The motor driver of a disinfection robot sits under a 4 mm aluminium deck and is reached through a 156 × 52 mm opening. Design what closes that opening.

Measured from the opening's centre, the deck has M4 threads 86 mm to the left and right. A drip tray's wall stands 34 mm behind the centre, and the deck ends 32 mm in front of it at the corners. Disinfectant may drip from above, though it never stands there. A technician may lean on the middle with 100 N. It comes off only for service, with a hex key. We build 200 robots a year, one each.

A flat plate is enough, because the deck supports it all round. It is 188 × 60 mm, so it laps the opening by 16 mm at the ends, where the screws are, and by 4 mm along the sides. Its edges lie 30 mm from the centre and so clear both the tray at 34 mm and the deck's edge at 32 mm.

I cut it by laser from 2 mm 5052 aluminium, which needs no coating against drips. With 100 N across the 52 mm span, carried by a strip of the same width, the moment is 1,300 N·mm and the stress about 37 MPa.

Two 4.5 mm holes match the M4 threads. There is no seal: the lap sheds drips, but the cover would not hold back standing liquid. The corners are rounded to 4 mm for the hands that lift it out.

The model, in FreeCAD:

```python
"""Access cover."""

import FreeCAD as App
import Part
from FreeCAD import Vector

SHEET_T = 2
COVER = (188, 60)
COVER_SCREW_X = 86
CLEAR = {3: 3.4, 4: 4.5, 5: 5.5, 6: 6.6, 8: 9, 12: 12.5}


def pair(v):
    return v, -v


def circles(points, d):
    """Round holes through the sheet."""
    return [Part.makeCylinder(d / 2, SHEET_T, Vector(x, y, 0)) for x, y in points]


length, width = COVER
cover = Part.makeBox(length, width, SHEET_T, Vector(-length / 2, -width / 2, 0))
corners = [
    e
    for e in cover.Edges
    if abs(e.Vertexes[0].Z - e.Vertexes[-1].Z) > SHEET_T / 2
]
cover = cover.makeFillet(4, corners)
cover = cover.cut(circles([(x, 0) for x in pair(COVER_SCREW_X)], CLEAR[4]))

result = cover
Part.show(result)
```
